Two joints of a small gearbox must keep out spray and keep in lithium grease, with the same seal in both, so 10,000 are needed a year. From the output shaft's axis, the outline is a half round of 20 mm radius about x = −36, straight sides at y = ±20 to x = 13, and slopes to a flat top at x = 21, y = ±11; the sealing faces are 2 mm wide inward from this line at the front joint, and lie 0.3 mm further in at the rear one. Solid stops hold each joint 0.75 mm open, and posts 7.2 mm across stand inside at (11.5, ±13) and (−50.2, 0).

Nitrile sheet stands up to the grease, and a steel-rule die cuts this flat ring in one stroke. The sheet is 1 mm thick, so a joint held at 0.75 squeezes it by a quarter.

The two joints differ by 0.3 mm all round, and one shape has to serve both. I set the outer edge 0.1 mm inside the larger outline and make the band 2 mm wide. It then covers 1.9 mm of the front face and 1.8 mm of the rear one, and stands 0.2 mm proud at the rear.

A wider band would foul the posts, which come within 2.2 mm of the outline. The screws pass inside the ring, so it needs no holes that could leak.

The model, in build123d:

```python
"""Case gasket."""

import math
from build123d import *

GASKET_T = 1
PINION, CLUSTER_WHEEL = (0.8, 12, 0.35), (0.8, 30, -0.35)
CLUSTER_PINION, OUTPUT_WHEEL = (0.8, 16, 0.2), (0.8, 32, -0.2)
CLUSTER_X = -CLUSTER_PINION[0] * (CLUSTER_PINION[1] + OUTPUT_WHEEL[1]) / 2
MOTOR_X = CLUSTER_X - PINION[0] * (PINION[1] + CLUSTER_WHEEL[1]) / 2
CASE_R, CASE_TOP, CASE_SHOULDER, CASE_TOP_HALF, CASE_CORNER = 20, 21, 13, 11, 1
COVER_INSET = 0.3
WALL = 2
CUT = Mode.SUBTRACT


def prism(sketch, start, end, draft=0, mode=Mode.ADD):
    """A sketch drawn out along Z, narrowing from start to end by its draft."""
    extrude(Pos(0, 0, start) * sketch, amount=abs(end - start), dir=(0, 0, math.copysign(1, end - start)), taper=draft, mode=mode)


def case_outline(inset=0):
    with BuildSketch() as outline:
        with BuildLine():
            side = [(MOTOR_X, -CASE_R), (CASE_SHOULDER, -CASE_R), (CASE_TOP, -CASE_TOP_HALF)]
            Polyline(*side, *[(x, -y) for x, y in reversed(side)])
            ThreePointArc((MOTOR_X, CASE_R), (MOTOR_X - CASE_R, 0), (MOTOR_X, -CASE_R))
        make_face()
        if inset:
            offset(amount=-inset, kind=Kind.INTERSECTION)
        fillet([v for v in outline.vertices() if v.X > 0], CASE_CORNER)
    return outline.sketch


with BuildPart() as gasket:
    prism(case_outline(COVER_INSET / 3), 0, GASKET_T)
    prism(case_outline(WALL + COVER_INSET / 3), 0, GASKET_T, mode=CUT)

result = gasket.part
```
